- Joins a drone's folding arm to its upright hinge pin. Datum: the pin's axis at mid-height, x outboard with the arm open, y toward the arm's centreline, which lies at y = 27 mm.
- Two bushes, 8.06 mm outside and 8 mm long, are pressed in around the pin; friction washers 14 mm across and 1 mm thick lie on both faces.
- It swings in a slot 22.2 mm high.
- The arm's end offers a flat at x = 32 mm, with two M4 screws at y = 13, z = ±4.5 mm that reach 8 mm past it.
- With the arm open, all of it must lie outside a cable hole of radius 9 mm and, beyond x = 16 mm, where the locking sleeve begins, within that sleeve's inside radius of 23.9 mm, both round the arm's centreline.
- After 125° clockwise it must stop against the slot's floor, a flat 7.5 mm inboard of the pin that ends at y = −7.6 mm. Someone may shove the motor, 381 mm out, with 50 N.
- 1,200 a year.

At the stop, 50 N × 381 mm = 19 N m acts on a lever of only about 5.3 mm, or some 3.6 kN. I mill the link from 7075 plate, for margin there and in its threads.

The stop is a flat heel on the link's flank, 6 mm long, 7.5 mm from the pin and turned so that it meets the slot's floor squarely at 125 degrees. The floor meets 4.6 mm of it, so over the link's height of 20 mm the shove presses it with about 39 MPa.

The eye has a radius of 7 mm, to match the washers, and an 8 mm bore. With washers, 20 mm of height leaves 0.2 mm in the slot.

The foot spans y = 6 to 17 mm. Its inner face stays 10 mm from the arm's centreline, clear of the cable hole, and its outer corners lie at a radius of 23.3 mm, inside the sleeve. Two M4 threads 10 mm deep take the screws.

The part in FreeCAD (millimetres):

```python
"""Hinge link. Swings through the socket's slot; its heel meets the slot's floor when the arm is folded"""

import math
import FreeCAD as App
import Part
from FreeCAD import Vector


def sin(degrees):
    return math.sin(math.radians(degrees))


def cos(degrees):
    return math.cos(math.radians(degrees))


def tan(degrees):
    return math.tan(math.radians(degrees))


def polar(radius, degrees):
    return radius * cos(degrees), radius * sin(degrees)


PITCH = {3: 0.5, 4: 0.7, 5: 0.8, 6: 1}  # ISO metric coarse
DRILL_POINT = 118
CONE_SEAT = 3
PIN_AT = (-29, -27)
FOLD = 125
LINK_H = 20
LINK_EYE = 7
LINK_Y = (6, 17)
LINK_NECK = 13
LINK_HEEL = (3, 9)
LINK_SCREWS, LINK_THREAD = [(-14, 4.5), (-14, -4.5)], 10
BUSH_D = 8
SLOT_BACK = 7.5


def point_length(d):
    return d / 2 / tan(DRILL_POINT / 2)


def tapped(d, depth, mouth, into):
    """A blind thread, drilled three pitches and a half deeper."""
    core, deep = d - PITCH[d], depth + 3.5 * PITCH[d]
    thread = Part.makeCylinder(d / 2, depth, mouth, into)
    drill = Part.makeCylinder(core / 2, deep, mouth, into)
    point = Part.makeCone(core / 2, 0, point_length(core), mouth + into * deep, into)
    return thread.multiFuse([drill, point])


def near(edges, points):
    return [min(edges, key=lambda e: math.hypot(e.CenterOfMass.x - x, e.CenterOfMass.y - y)) for x, y in points]


LINK_FOOT = CONE_SEAT - PIN_AT[0]
LINK_THREADS = [Vector(LINK_FOOT, y - PIN_AT[1], z) for y, z in LINK_SCREWS]

stop = polar(SLOT_BACK, 180 + FOLD)
heel = [(stop[0] + s * cos(FOLD - 90), stop[1] + s * sin(FOLD - 90)) for s in LINK_HEEL]
leave = math.degrees(math.atan2(heel[0][1], heel[0][0]) - math.acos(LINK_EYE / math.hypot(*heel[0])))
back = polar(LINK_EYE, 150)
knee = (back[0] + (LINK_Y[1] - back[1]) / tan(60), LINK_Y[1])

plan = [polar(LINK_EYE, leave), *heel, (LINK_NECK, LINK_Y[0]), (LINK_FOOT, LINK_Y[0]), (LINK_FOOT, LINK_Y[1]), knee, back]
points = [Vector(x, y, -LINK_H / 2) for x, y in plan]
eye = Part.Arc(points[-1], Vector(*polar(LINK_EYE, 225), -LINK_H / 2), points[0]).toShape()
profile = Part.Wire(Part.makePolygon(points).Edges + [eye])
link = Part.Face(profile).extrude(Vector(0, 0, LINK_H))
link = link.makeFillet(4.5, near(link.Edges, [(LINK_NECK, LINK_Y[0]), knee]))
link = link.cut(Part.makeCylinder(BUSH_D / 2, LINK_H + 2, Vector(0, 0, -LINK_H / 2 - 1)))
for mouth in LINK_THREADS:
    link = link.cut(tapped(4, LINK_THREAD, mouth, Vector(-1, 0, 0)))

result = link
Part.show(result)
```
